The top of a drone's detachable leg. Origin at its pivot, z up the leg, x outward, mm. It straddles a lug 24 wide on an 8 mm pin, kept by plates with M3 at z −13.5 on both sides. A nut, 11 round and reaching y ±16.5, slides plumb 25 inboard of the pivot: 15.3 up puts the leg 27° off plumb, 15.3 down puts it level. With the leg lowered, a fixed stop 14 wide meets the part's inner side at x −11.5, from z −15 to −20.5. The leg's ferrule, bore 20, slides on from below to z −22 and takes a 5 × 5 × 16 key towards −x, middle at z −31. A catch 23.8 wide turns on a 3 mm pin at (14.5,−2); its spring, 4.5 × 12.5, stands at x 8.4, y −7, under z −7.6. An antenna jack, 16 × 8, ends the ferrule's joint at z −72, its 5 mm lead sleeve entering from +y at (−5.5,−18.3). A landing bends the joint with 57 N m and twists it with 23; it also turns the leg outward about the pivot with 37 N m, which the nut holds. 400 a year.

Fork, levers and spigot carry one load path, so I mill them as one piece of 7075-T6.

The fork is 32 wide with a gap of 24.2, leaving cheeks of 3.9. Each cheek grows a lever with an 11.1 slot. The slots lie level at mid stroke, so the nut swings the leg 31.5° each way, and they are long enough for its distance to grow from 25 to 29.3.

A landing sizes the slots' +x walls: 37 N m at 29.3 presses the nut on each with 630 N. A wall of 2.05 × 3.9, like the one at −x, would see 1100 MPa alone; the slot's closed end would relieve it to about 600, still above the 500 at which 7075-T6 yields. So the +x wall is 5 thick at the slot's inner end and tapers to 2.05 at the tip. It sees about 225 MPa even alone.

The spigot is 19.94 across and 50 long. At its root 57 N m on 692 mm³ gives 82 MPa, and about 90 beside the keyway. Below, it is bored 16 for the antenna's jack. That bore would break into the keyway, which is 3 deep, so behind the key it narrows to 11.5 and leaves 1.2 of wall. The keyway's flank takes the twist at about 80 MPa.

The outer side is open between the cheeks for the catch, and a blind hole holds its spring. The lead enters from one side, below the fork, and turns down the bore.

CAD program (CadQuery, mm):

```python
"""Knuckle. The leg's top: a fork with two slotted levers, and the keyed spigot that the leg's ferrule slides on."""

import math
import cadquery as cq

PITCH = {2: 0.4, 2.5: 0.45, 3: 0.5, 4: 0.7, 5: 0.8}  # ISO metric coarse
DOWEL_PRESS = 0.02
KEY_SIZE, KEY_SUNK = (16, 5, 5), 3  # DIN 6885 A
PIN_THREAD = 6
SPLAY = 27
LEG_SWING = 63
LEVER = 25
LEVER_R = 7.6
LEVER_WALL = 5  # at the slots' inner end, on the side where a landing presses the nut
NUT_D = 11
NUT_TRAVEL = LEVER * math.tan(math.radians(LEG_SWING / 2))  # each way from the pivot's height
LUG_RADIUS = 8
PIVOT_BUSH = (8, 10, 7.5, 15, 1)
COAX_WAY = (-5.5, -18.3)
COAX_D = 5
KNUCKLE_X, KNUCKLE_W, FORK_GAP, BRIDGE_Z, SOCKET_Z = (-11.5, 12.6), 32, 24.2, -9, -22
SPIGOT_D, SPIGOT_L, SPIGOT_BORE, SPIGOT_NECK, KEY_Z = 19.94, 50, 16, (11.5, -41, -13.5), -31  # neck: the narrow bore behind the keyway, from and to
LINK_Z = SOCKET_Z - SPIGOT_L
CATCH_AT = (14.5, -2)
CATCH_PIN = 3
CATCH_TOE, CATCH_SPRING_AT = (6.1, -7.6), (8.4, -7)  # toe: x, z; spring: x, y
CATCH_SPRING_D = 4.5
CATCH_SPRING_L = 12.5
KEEPER_SCREW = -13.5
UP = (0, 0, 1)
DOWN = (0, 0, -1)
FRONT = (0, -1, 0)


def rod(at, way, d, length):
    return cq.Workplane(cq.Plane(origin=at, normal=way)).circle(d / 2).extrude(length)


def tapped(at, way, size, depth):
    """A blind thread, with its core hole three pitches deeper."""
    return rod(at, way, size, depth).union(rod(at, way, size - PITCH[size], depth + 3 * PITCH[size]))


def seat_through(x, z, d, width, size=0.3):
    """A reamed hole across a piece that is centred on y = 0, with a lead-in at each end."""
    r, end = d / 2, width / 2
    return (
        cq.Workplane("XY", origin=(x, 0, z))
        .polyline([(0, -end), (r + size, -end), (r, size - end), (r, end - size), (r + size, end), (0, end)])
        .close()
        .revolve(360, (0, 0, 0), (0, 1, 0))
    )


half, (inner, outer), aim = KNUCKLE_W / 2, KNUCKLE_X, math.radians(180 - LEG_SWING / 2 - SPLAY)
far, (neck, neck_from, neck_to) = math.hypot(LEVER, NUT_TRAVEL) + 0.4, SPIGOT_NECK
near, flank = LEVER - 0.4, (NUT_D + 0.1) / 2 + LEVER_WALL  # the slots' inner end, and the outside of the loaded wall there
taper = math.acos(LEVER_R / math.hypot(far - near, flank)) - math.atan2(far - near, flank)  # brings that wall tangent to the lever's round tip

# the levers' plane, with x from the pivot along the slots
along = cq.Plane(origin=(0, half, 0), xDir=(math.cos(aim), 0, math.sin(aim)), normal=FRONT)
lever = (
    cq.Workplane(along)
    .moveTo(0, -flank)
    .lineTo(near, -flank)  # the loaded wall
    .lineTo(far + LEVER_R * math.sin(taper), -LEVER_R * math.cos(taper))
    .threePointArc((far + LEVER_R, 0), (far, LEVER_R))
    .lineTo(0, LEVER_R)
    .close()
    .extrude(KNUCKLE_W)
)
nut_slot = (
    cq.Workplane(along)
    .center((far + near) / 2, 0)
    .slot2D(far - near + NUT_D + 0.1, NUT_D + 0.1)
    .extrude(KNUCKLE_W)
)

knuckle = (
    cq.Workplane("XZ", origin=(0, half, 0))
    .polyline([
        (inner, SOCKET_Z),
        (outer, SOCKET_Z),
        (CATCH_AT[0] + 4.5, CATCH_AT[1] + 1),
        (CATCH_AT[0], 5),
        (inner, LUG_RADIUS + 2),
    ])
    .close()
    .extrude(KNUCKLE_W)
    .edges(cq.selectors.BoxSelector((14, -1, -2), (20, 1, 6)))
    .fillet(4)
    .union(lever)
    # the sharp inside corners below and above the levers
    .edges(
        cq.selectors.NearestToPointSelector((inner, 0, 4.2))
        + cq.selectors.NearestToPointSelector((8.6, 0, 6.1))
    )
    .fillet(4.1)
    .cut(nut_slot)
)
knuckle = knuckle.cut(seat_through(0, 0, PIVOT_BUSH[0], KNUCKLE_W))

# the fork's gap
knuckle = knuckle.cut(
    cq.Workplane("XY", origin=(0, 0, BRIDGE_Z)).box(100, FORK_GAP, 50 - BRIDGE_Z, centered=(True, True, False))
).cut(
    cq.Workplane("XY", origin=(outer, 0, SOCKET_Z)).box(50 - outer, FORK_GAP, -SOCKET_Z, centered=(False, True, False))
)

# the spigot
knuckle = (
    knuckle.union(rod((0, 0, SOCKET_Z), DOWN, SPIGOT_D, SPIGOT_L).faces("<Z").edges().chamfer(0.8))
    .cut(rod((0, 0, LINK_Z), UP, SPIGOT_BORE, neck_from - LINK_Z))
    .cut(rod((0, 0, LINK_Z), UP, neck, neck_to - LINK_Z))
)
keyway = (
    cq.Workplane("YZ", origin=(KEY_SUNK - SPIGOT_D / 2, 0, KEY_Z))
    .slot2D(KEY_SIZE[0], KEY_SIZE[1] - DOWEL_PRESS, 90)  # P9 for the parallel key
    .extrude(-KEY_SIZE[2])
)
knuckle = knuckle.cut(keyway)

knuckle = knuckle.cut(seat_through(*CATCH_AT, CATCH_PIN - DOWEL_PRESS, KNUCKLE_W))
knuckle = knuckle.cut(rod((*CATCH_SPRING_AT, CATCH_TOE[1]), DOWN, CATCH_SPRING_D + 0.3, CATCH_SPRING_L))
for s in (-1, 1):
    knuckle = knuckle.cut(tapped((0, s * half, KEEPER_SCREW), (0, -s, 0), 3, PIN_THREAD))
knuckle = knuckle.cut(rod((COAX_WAY[0], half, COAX_WAY[1]), FRONT, COAX_D, half))  # the antenna's lead turns into the leg here

result = knuckle
```
